This plate closes one end of a small air slide, feeds its two tubes at up to 10.5 bar and takes a 1,350 N end-stop blow; 1,200 a year. From the outer face midway between the tubes (mm, y across, z up), 16.98 tube ends with O-rings seat at y ±19, depth 14, keyed by 2 mm tongues of 14.5 with flats 12.4 apart in z, and drawn in by hollow screws with 18.3 O-ringed heads, 8.6 necks and air holes at depth 11. A lockable M12 x 1 stop bolt at z 6 carries a pad bulging to 13.7 beyond depth 9; the machine meets z 16.5 with M5 screws at y ±32, depth 5.5, the switch rail y -39.5 with an M3 at z 2.5, depth 13.5, an M5 hose fitting enters from +y, the payload passes at z -14.5 and the carriage comes to depth 22.7, with a hexagon striker at z 6, 12.7 across corners, that enters ahead of it to depth 18.7 and hits the pad.

Bores and threads enter from every side, so I mill the plate from 6061 bar, 22 mm thick, and anodise it. Each tube seat is 17.04 mm, with a 14.8 x 12.6 pocket in its floor that keys the tongue while the hollow screw is turned. A 12 mm chamber leaves 1.7 mm all round the screw's neck for air.

One 4.2 mm passage crosses both chambers. It lies 4.5 mm below the tube axes, so 1.4 mm of wall remains under the stop's 14 mm counterbore. Both its mouths are tapped M5: one takes the hose and the other a plug. The stop's thread fills the 9 mm of plate left in front of the counterbore, and an M4 hole from the payload side reaches it for a locking screw.

The machine holes are tapped M5. They run through to 8 mm counterbores, so M4 cap screws can also be used from the payload side. The lower face at z -13 clears the payload by 1.5 mm.

The part in FreeCAD (millimetres):

```python
"""End plate B."""

import math
import FreeCAD as App
import Part
from FreeCAD import Vector

AXIS_Z = 14.5
TUBE_PITCH = 38
STOP_RISE = 6  # stops and strikers above the tubes' axes
EDGE = 0.3  # broken edges and lead-ins
CORNER_R = 0.8  # edges of plates and slider along x
DRILL_POINT = 118
M3 = (3, 0.5)
M4 = (4, 0.7)
M5 = (5, 0.8)
M12 = (12, 1)
TUBE_D = 17
PLATE_T = 22
PLATE_RAIL_SIDE, PLATE_PORT_SIDE = 39.5, 37
PLATE_ABOVE, PLATE_BELOW = 16.5, 13
REBATE_W, REBATE_DEPTH = 4.3, 0.2
RECESS_D, RECESS_DEPTH = 18.5, 4.9
CHAMBER_D = 12
SEAT_D, SEAT_AT = TUBE_D + 0.04, 14
KEY_L, KEY_W, KEY_DEPTH, KEY_R = 14.8, 12.6, 2.3, 3.5  # pocket in the seat's floor for the cap's tongue
STRIKER_ROOM_D, STRIKER_ROOM_DEPTH = 14, 13  # the stop pad stands and bulges in it
MOUNT_SPAN, MOUNT_AT = 64, 5.5  # mounting face: two M5, 64 apart
MOUNT_THREAD = 10
MOUNT_CBORE_D, MOUNT_CBORE_DEPTH = 8, 5  # for ISO 4762 M4 heads
PASSAGE_AT, PASSAGE_DROP, PASSAGE_THREAD = 11, 4.5, 6.5  # side ports M5 x 0.8 (ISO 16030)
PORT_THREAD, PORT_DEPTH = 5.2, 6.4  # top port M5 x 0.8 (ISO 16030), its depth
PORT_FEED_D, PORT_FEED_AT = 1.8, 6.6
LOCK_AT = 5.5
RAIL_SCREW_AT = 13.5
RAIL_THREAD, RAIL_DRILL = 7, 8.5
RAIL_Z = 14.5
RAIL_HOLE_Z = 2.5
TUBES_Y = (-TUBE_PITCH / 2, TUBE_PITCH / 2)


def core(thread):
    """The tap drill."""
    return thread[0] - thread[1]


def rounded_box(length, width, height, radius, corner):
    """A box with its edges along x rounded."""
    box = Part.makeBox(length, width, height, corner)
    return box.makeFillet(radius, [e for e in box.Edges if e.BoundBox.XLength > length / 2])


def half_section(*points):
    """A face to revolve about z, from (diameter, z) points."""
    corners = [Vector(d / 2, 0, z) for d, z in points]
    return Part.Face(Part.makePolygon(corners + corners[:1]))


def hole_section(steps, lead=EDGE, point=False):
    """The half section of a hole down from z = 0, with a lead-in; steps: (diameter, depth)."""
    points, top = [(0, 0), (steps[0][0] + 2 * lead, 0)], lead
    for d, depth in steps:
        points += [(d, -top), (d, -depth)]
        top = depth
    tip = steps[-1][0] / 2 / math.tan(math.radians(DRILL_POINT / 2)) if point else 0
    return half_section(*points, (0, -top - tip))


def holes(places, way, steps, lead=EDGE, point=False):
    """Cutters for stepped holes that start at these places, in a face that looks that way."""
    cutter = hole_section(steps, lead, point).revolve(Vector(0, 0, 0), Vector(0, 0, 1), 360)
    turn = App.Rotation(Vector(0, 0, 1), Vector(*way))
    return [cutter.transformed(App.Placement(Vector(*p), turn).toMatrix()) for p in places]


top_port = False

top, under = (0, 0, 1), (0, 0, -1)
outer, inner = (1, 0, 0), (-1, 0, 0)
plate = rounded_box(PLATE_T, PLATE_RAIL_SIDE + PLATE_PORT_SIDE, PLATE_ABOVE + PLATE_BELOW, CORNER_R,
                    Vector(-PLATE_T, -PLATE_RAIL_SIDE, -PLATE_BELOW))
plate = plate.makeChamfer(EDGE, [e for e in plate.Edges if e.BoundBox.XLength < PLATE_T / 2])
plate = plate.cut(Part.makeBox(PLATE_T, REBATE_W, REBATE_DEPTH,
                               Vector(-PLATE_T, -PLATE_RAIL_SIDE, PLATE_ABOVE - REBATE_DEPTH)))
# Recesses for the fixing screws, air chambers, and seats for the tubes
plate = plate.cut(holes([(0, y, 0) for y in TUBES_Y], outer, [(RECESS_D, RECESS_DEPTH), (CHAMBER_D, PLATE_T)]))
plate = plate.cut(holes([(-PLATE_T, y, 0) for y in TUBES_Y], inner, [(SEAT_D, PLATE_T - SEAT_AT)]))
plate = plate.cut([rounded_box(KEY_DEPTH, KEY_L, KEY_W, KEY_R, Vector(-SEAT_AT, y - KEY_L / 2, -KEY_W / 2))
                   for y in TUBES_Y])
# Stop bolt's thread, and room for the pad and the striker
plate = plate.cut(holes([(0, 0, STOP_RISE)], outer, [(M12[0], PLATE_T)]))
plate = plate.cut(holes([(-PLATE_T, 0, STOP_RISE)], inner, [(STRIKER_ROOM_D, STRIKER_ROOM_DEPTH)]))
plate = plate.cut(holes([(STRIKER_ROOM_DEPTH - PLATE_T, 0, STOP_RISE)], inner, [(M12[0], M12[1])]))
# Mounting holes
sides = (-MOUNT_SPAN / 2, MOUNT_SPAN / 2)
plate = plate.cut(holes([(-MOUNT_AT, y, PLATE_ABOVE) for y in sides], top,
                        [(M5[0], MOUNT_THREAD), (core(M5), PLATE_ABOVE + PLATE_BELOW)]))
plate = plate.cut(holes([(-MOUNT_AT, y, -PLATE_BELOW) for y in sides], under, [(MOUNT_CBORE_D, MOUNT_CBORE_DEPTH)]))
# Cross passage through both chambers, tapped at both mouths
for side, reach in ((-1, PLATE_RAIL_SIDE), (1, PLATE_PORT_SIDE)):
    plate = plate.cut(holes([(-PASSAGE_AT, side * reach, -PASSAGE_DROP)], (0, side, 0),
                            [(M5[0], PASSAGE_THREAD), (core(M5), reach)]))
# Lock screw of the stop
plate = plate.cut(holes([(-LOCK_AT, 0, -PLATE_BELOW)], under, [(M4[0], PLATE_BELOW + STOP_RISE)]))
# Rail screw
rail_screw = (-RAIL_SCREW_AT, -PLATE_RAIL_SIDE, RAIL_Z + RAIL_HOLE_Z - AXIS_Z)
plate = plate.cut(holes([rail_screw], (0, -1, 0), [(M3[0], RAIL_THREAD), (core(M3), RAIL_DRILL)], point=True))
if top_port:
    plate = plate.cut(holes([(-MOUNT_AT, TUBES_Y[0], PLATE_ABOVE)], top,
                            [(M5[0], PORT_THREAD), (core(M5), PORT_DEPTH)]))
    plate = plate.cut(Part.makeCylinder(PORT_FEED_D / 2, PLATE_ABOVE, Vector(-PORT_FEED_AT, TUBES_Y[0], 0)))

result = plate
Part.show(result)
```
